- Seals the edge of an upright partition on a turntable, between a spray chamber and a loading bay. Heights count from the disc's top, widths from its axis.
- The partition is two steel pans, back to back, with 2.5 mm between them. Outline: 1,280 wide, 480 high, both top corners cut off by 140 at 45°.
- Four M6 screws clamp the pans: at ±612, 280 high, and at ±270, 452 high.
- A fixed steel frame surrounds the partition at a distance of 4 mm. It also passes the disc's edge (Ø1,280, 20 thick).
- The table turns 180° and back with each pair of parts, and the seal must meet the frame at both ends.
- Water, rust inhibitor and fine chips; no direct jet.
- 20 a year.

The seal must bend as it sweeps into the frame and spring straight again, thousands of times, in water. A flat lip of EPDM does that, and laser cutting needs no mould for 20 a year.

I take sheet 3 mm thick. The pans squeeze it to 2.5 only near the screws: all along the band, 140,000 mm² of EPDM at some 0.6 N/mm² would take about 84 kN, and four M6 give about 25. So the lip is also glued to one pan, all round the band. The lip stands 5.5 mm proud of the partition: 4 to bridge the gap and 1.5 to press on the frame. It lies in the plane of the turning axis, so it lands on the same line at both ends of the swing.

Inside the pans it is a closed band 50 mm wide, enough to take all four screw holes of 6.6. The middle is cut out, as rubber there would seal nothing. Two narrow tails run 22 mm down past the disc's edge, and close the gap there too.

CAD program (CadQuery, mm):

```python
"""Partition lip. It stands on the turning axis, so that it presses on the middle of the frame at both ends of the swing.
Heights count from the floor here; the disc's top is at TABLE_Z."""

import math
import cadquery as cq

TABLE_D = 1280
TABLE_Z = 950
TABLE_T = 20
PARTITION_TOP = 1430

DISC_Z0 = TABLE_Z - TABLE_T
PARTITION_CORNER = 140
PARTITION_GAP = 4
LIP_T = 3
LIP_W = 50
LIP_SCREWS = [(s * u, z) for s in (1, -1) for u, z in ((TABLE_D / 2 - 28, 1230), (270, PARTITION_TOP - 28))]
LIP_PRESS = 1.5


def partition_edge(out=0, foot=TABLE_Z):
    """The corners of the partition's outline, from its right foot over the top to the left, moved so far outward."""
    u, top, cut = TABLE_D / 2 + out, PARTITION_TOP + out, PARTITION_CORNER + out * (1 - math.tan(math.pi / 8))
    half = [(u, foot), (u, top - cut), (u - cut, top)]
    return half + [(-u, z) for u, z in half[::-1]]


feet = [(s * TABLE_D / 2, z) for s in (-1, 1) for z in (DISC_Z0 - 2, TABLE_Z)[::-s]]

result = (
    cq.Workplane("XZ")
    .polyline(partition_edge(PARTITION_GAP + LIP_PRESS, DISC_Z0 - 2) + feet)
    .close()
    .polyline(partition_edge(-LIP_W, TABLE_Z + LIP_W))
    .close()
    .pushPoints(LIP_SCREWS)
    .circle(6.6 / 2)
    .extrude(LIP_T / 2, both=True)
)
```
